A micro servo closes a robot claw through this pinion, at a ratio of 9 to 31. Datum: the servo's axis, with z = 0 at the underside of the mating gear and z up toward the servo. That gear is a sector with 8 teeth, spaced as on a wheel of 31, of module 1, 25 degrees pressure angle and a profile shift of -0.3. Its axis is 20 mm away. The toothed part fills z = 0 to 3.8, and a hub of 6.3 mm radius goes on up to 6.9.

The servo's plastic horn has its outer face at z = 5.0 and is 1.5 mm thick. It tapers from 3.5 mm radius at the axis to 2 mm at 8 mm out, and swings over the mating gear. The fingers pass at z = 6.9. An M2 screw from below runs into the shaft. The servo stalls at 0.2 N m and turns 158 degrees. 300 a year are needed.

At stall the teeth take 0.2 / 0.0045 = 44 N on a pitch radius of 4.5 mm, so they have to be stout. Nine ordinary 20 degree teeth would be undercut at the root. These have the mate's 25 degrees, a shift of +0.3 and a short 0.75 mm addendum, which leaves a root radius of 3.6 mm round the 2.3 mm screw hole.

The horn can't sit inside so small a gear. It lies above, in a cradle that starts at z = 4.1, 0.3 mm over the mating gear's toothed part, and ends at 6.5, under the fingers. Its tip, 8 + 3.8 = 11.8 mm from the axis, passes that gear's hub by 20 - 6.3 - 11.8 = 1.9 mm. The horn's pocket has 0.05 mm of play; its walls stand only on the arm's side of the axis, where the arm passes on the torque. The screw's head is sunk into the underside.

Gear and cradle are one solid PLA print in 0.1 mm layers, pocket up, with supports under the cradle's overhang.

The part in OpenSCAD (millimetres):

```openscad
/* Drive gear. A pinion under a cradle for the horn, which swings above the driven gear; that lies along -x from it.
   The program's z = 0 is 17 mm above the driven gear's underside, so its heights are 17 less than the brief's. */

$fn = 96;

PLAY = 0.3;  // between printed faces that slide
HORN_PLAY = 0.05;
MICRO_UP = 6.3;
MICRO_COLLAR = MICRO_UP + 3.6;
MICRO_TIP = MICRO_COLLAR + 3;
MICRO_HORN_TOP = MICRO_TIP + 0.8;
MICRO_HORN_T = 1.5;
MICRO_HORN = [[0, 0, 3.5], [8, 0, 2]];  // its arm is trimmed
CLAW_Z = [-6, 0.5];
CLAW_MODULE = 1;
DRIVE_TEETH = 9;
CLAW_BACKLASH = 0.2;
DRIVE_FORM = [25, 0.3, 0.75, 1.2];  // pressure angle, shift, addendum, dedendum
MICRO_Z = CLAW_Z[1] + 1.2;
CLAW_GEAR_Z = [-17, -13.2];
HORN_TURN = 50;  // of the micro horn in the drive gear
HORN_SCREW_SINK = 1.8;
eps = 0.01;

function spot(radius, degrees) = radius * [cos(degrees), sin(degrees)];

// Points on the short arc from p through q to s.
function arc(p, q, s, steps = 8) =
    let (
        b = q - p,
        c = s - p,
        centre = p + [c.y * (b * b) - b.y * (c * c), b.x * (c * c) - c.x * (b * b)] / (2 * cross(b, c)),
        r = norm(p - centre),
        from = atan2(p.y - centre.y, p.x - centre.x),
        to = atan2(s.y - centre.y, s.x - centre.x),
        sweep = (to - from + 540) % 360 - 180
    )
    [for (i = [0:steps]) centre + spot(r, from + sweep * i / steps)];

// The outline that a taut band makes round circles [x, y, r].
module contour(circles) {
    hull()
        for (c = circles)
            translate([c[0], c[1]]) circle(c[2]);
}

// An involute wheel with a tooth at the angle first.
module gear(module_size, teeth, backlash, first = 0, form = [20, 0, 1, 1.25]) {
    pressure = form[0];
    shift = form[1];
    pitch = module_size * teeth / 2;
    base = pitch * cos(pressure);
    root = pitch + (shift - form[3]) * module_size;
    tip = pitch + (shift + form[2]) * module_size;
    start = max(base, root);
    mid = (start + tip) / 2;

    function roll(r) = let (a = acos(base / r)) tan(a) * 180 / PI - a;

    // a shifted pinion's teeth keep their width to the root
    function half(r) =
        let (angle = 90 / teeth
                + (shift * module_size * tan(pressure) - backlash / 4) / pitch * 180 / PI
                + roll(pitch) - roll(max(r, base)))
        shift > 0 ? angle * max(base / r, 1) : angle;

    polygon([
        for (k = [0:teeth - 1])
            let (at = first + k * 360 / teeth)
            each concat(
                [spot(root, at - half(root))],
                arc(spot(start, at - half(start)), spot(mid, at - half(mid)), spot(tip, at - half(tip))),
                arc(spot(tip, at + half(tip)), spot(mid, at + half(mid)), spot(start, at + half(start))),
                [spot(root, at + half(root))]
            )
    ]);
}

function grown(circles, by) = [for (c = circles) [c[0], c[1], c[2] + by]];

// Extrudes an outline in x and y from z0 to z1.
module upright(z0, z1) {
    translate([0, 0, z0]) linear_extrude(z1 - z0) children();
}

low = CLAW_GEAR_Z[0];
high = CLAW_GEAR_Z[1] + PLAY;
seat = MICRO_Z - MICRO_HORN_TOP;
rim = seat + MICRO_HORN_T;
reach = MICRO_HORN[1][0];

module cradle() {
    contour([[0, 0, 5.7], [reach, 0, 3.8]]);
}

difference() {
    union() {
        upright(low, high + eps)
            gear(CLAW_MODULE, DRIVE_TEETH, CLAW_BACKLASH, 180 + 180 / DRIVE_TEETH, DRIVE_FORM);
        rotate(HORN_TURN) {
            upright(high, seat) cradle();
            upright(seat - eps, rim)
                difference() {
                    intersection() {
                        cradle();
                        translate([reach + 1, 0]) square(2 * reach, center = true);
                    }
                    contour(grown(MICRO_HORN, HORN_PLAY));
                }
        }
    }
    upright(low - eps, seat + eps) circle(1.15);
    upright(low - eps, low + HORN_SCREW_SINK) circle(2.2);
}
```
